- Running surface of a driven wheel that rolls along a reinforcing bar and must stay centred on it.
- Wheel: aluminium, with a groove 40 wide and a floor of 98 diameter between flanges of 120.
- Road: ribbed steel bars of 10 to 16 mm, single or two side by side, often wet and gritty.
- Rolling diameter 106 at the groove's middle, to match plain rollers on the cart's other side.
- Load: 105 N as a rule, 210 N on uneven bars. The wheel drives and brakes with up to 12 N m.
- It must not creep or peel. The wheel may be replaced together with it.
- 120 a year.

Grip on wet, ribbed steel calls for rubber, and natural rubber resists tearing on the ribs. A loose band could creep under 12 N m, so the tread is moulded straight onto the wheel and bonded in the press. The mould is small and simple enough for 120 a year.

A flat tread would let the bar wander until a flange rubs. I make the face hollow: a flat of 8 mm in the middle, then 2 mm of rise to each side over 16 mm, about 7°. A single bar off the middle meets a slope that leads the wheel back. Two bars side by side touch about 6 to 9 mm from the middle, both on slopes, so the pair centres itself too.

The rubber is 4 mm thick in the middle, which gives the 106 mm rolling diameter over the 98 mm floor, and 6 mm at the edges. It fills the groove from side to side, so no edge is free to lift.

CAD program (CadQuery, mm):

```python
"""Tread."""

import cadquery as cq

TREAD_D = 106
TREAD_T = 4
GROOVE_W = 40
WHEEL_W = 58
TREAD_FLAT, TREAD_RISE = 8, 2  # the hollow tread leads the wheel to the middle of its bar or lap
END_PLAY = 4


def about(middle, size):
    return (middle - size / 2, middle + size / 2)


def turned(profile):
    """A body about z from corners (radius, z)."""
    return cq.Workplane("XZ").polyline(profile).close().revolve(360, (0, 0), (0, 1))


GROOVE_Z = about(END_PLAY + WHEEL_W / 2, GROOVE_W)
TREAD_FACE = [(TREAD_D / 2 + TREAD_RISE, GROOVE_Z[0]), *[(TREAD_D / 2, z) for z in about(sum(GROOVE_Z) / 2, TREAD_FLAT)], (TREAD_D / 2 + TREAD_RISE, GROOVE_Z[1])]

tread = turned(TREAD_FACE + [(TREAD_D / 2 - TREAD_T, z) for z in GROOVE_Z[::-1]])

result = tread
```
